Close the exhaust room of a dry vacuum pump, and hold the dust cartridge inside it on its seat. A fitter opens it from the front, a few times a year.

Measure from the centre of the room's opening, seen from the front; the housing's front face is zero depth.
- The room's rim is 121 x 90 mm outside, 5.5 mm wide, with 10 mm outer corners. An O-ring lies in a groove in it.
- Two M6 threads, level with the centre, 66.5 mm to either side.
- The cartridge, 54 mm across, is centred 10 mm left and 10 mm below. Its soft end stands 3.5 mm out. It seats at the back on a ring 39 to 44 mm across.
- Another cover's wall hangs 13 mm in front.

Inside are hot air at 0.1 bar above the room and carbon dust. Yearly need: 3,000.

Pressure is no problem: 0.01 N/mm² on 9,760 mm² inside the O-ring is 98 N for two screws. Depth is what shapes the part.

It is a shallow die-cast aluminium pan, 12 mm deep with a 4 mm floor, which leaves 1 mm under the wall in front. The screws sit on ears outside the seal, so they need no sealing. The ears are 5.5 mm thick; with a 6 mm socket head that makes 11.5 mm, also within the 13 mm.

The pan's edge matches the rim and is milled flat. It closes metal to metal, and the groove alone sets the O-ring's squeeze.

From the floor a ring, 39 to 44 mm across at its tip, reaches to 1.6 mm from the joint. It pushes the cartridge's soft end in by 1.9 mm, directly in line with the seat at the back. The sides have draft for the die.

CAD program (FreeCAD, mm):

```python
"""Lower cover.

Seen from the front, X points right and Y up; Z points to the front from the joint.
The centre of the room's opening is at X = 94, Y = 54.
"""

import FreeCAD as App
import Part
from FreeCAD import Vector
from math import radians, tan

DRAFT = 1
BOTTOM = 9
RIM = 5.5
ROOM_R = 4.5
LID_X = (33.5, 154.5)
LID_Z = (BOTTOM, 99)
LID_WALL = 4
LOWER_COVER_H = 12
EAR_T = 5.5
EAR_W = 12
EAR_Z = 54
LOWER_SCREWS = [(LID_X[0] - EAR_W / 2, EAR_Z), (LID_X[1] + EAR_W / 2, EAR_Z)]
SEPARATOR = (84, 44)
SPIGOT_D = 39
BEAD_D = 44
PRESS_Z = 1.6


def slope(angle):
    return tan(radians(angle))


def rect(xs, ys, r, z):
    """A rectangle's outline at height z, with corners of radius r."""
    (x0, x1), (y0, y1) = xs, ys
    up = Vector(0, 0, 1)
    return Part.Wire([
        Part.makeLine(Vector(x0 + r, y0, z), Vector(x1 - r, y0, z)),
        Part.makeCircle(r, Vector(x1 - r, y0 + r, z), up, 270, 360),
        Part.makeLine(Vector(x1, y0 + r, z), Vector(x1, y1 - r, z)),
        Part.makeCircle(r, Vector(x1 - r, y1 - r, z), up, 0, 90),
        Part.makeLine(Vector(x1 - r, y1, z), Vector(x0 + r, y1, z)),
        Part.makeCircle(r, Vector(x0 + r, y1 - r, z), up, 90, 180),
        Part.makeLine(Vector(x0, y1 - r, z), Vector(x0, y0 + r, z)),
        Part.makeCircle(r, Vector(x0 + r, y0 + r, z), up, 180, 270),
    ])


def drafted(xs, ys, corner, z0, z1, r=0, angle=DRAFT):
    """The rectangle at z0, narrowing on its way up to z1, where its edge has the radius r."""
    inset = (z1 - z0) * slope(angle)
    top_xs = (xs[0] + inset, xs[1] - inset)
    top_ys = (ys[0] + inset, ys[1] - inset)
    body = Part.makeLoft([rect(xs, ys, corner, z0), rect(top_xs, top_ys, corner - inset, z1)], True, True)
    if r:
        body = body.makeFillet(r, [e for e in body.Edges if e.BoundBox.ZMin > z1 - 0.01])
    return body


EXHAUST_ROOM = (LID_X[0] + RIM, LID_X[1] - RIM), (LID_Z[0] + RIM, LID_Z[1] - RIM)
EARS = (LOWER_SCREWS[0][0] - EAR_W / 2, LOWER_SCREWS[1][0] + EAR_W / 2), (EAR_Z - EAR_W / 2, EAR_Z + EAR_W / 2)


def press_ring(point, z0, z1):
    """Ring that presses the cartridge onto its seat."""
    h = z0 - z1
    base = Vector(*point, z1)
    outside = Part.makeCone(BEAD_D / 2, BEAD_D / 2 + h * slope(3), h, base)
    bore = Part.makeCone(SPIGOT_D / 2, SPIGOT_D / 2 - h * slope(3), h, base)
    return outside.cut(bore)


def lower_cover_casting(stock=0.5):
    inside = LOWER_COVER_H - LID_WALL
    casting = drafted(LID_X, LID_Z, ROOM_R + RIM, -stock, LOWER_COVER_H, 2)
    casting = casting.fuse(drafted(*EARS, 3, -stock, EAR_T, angle=3))
    casting = casting.cut(drafted(*EXHAUST_ROOM, ROOM_R, -stock, inside, 1.5, 3))
    casting = casting.fuse(press_ring(SEPARATOR, inside, PRESS_Z)).removeSplitter()
    # Rounds the inside corners at the ring's root
    root = Vector(*SEPARATOR, inside)
    return casting.makeFillet(1, [
        e for e in casting.Edges
        if isinstance(e.Curve, Part.Circle) and e.CenterOfMass.distanceToPoint(root) < 0.01
    ])


cover = lower_cover_casting()
cover = cover.cut(Part.makeBox(200, 120, 5, Vector(0, 0, -5)))
for x, y in LOWER_SCREWS:
    cover = cover.cut(Part.makeCylinder(6.6 / 2, EAR_T, Vector(x, y, 0)))

result = cover
Part.show(result)
```
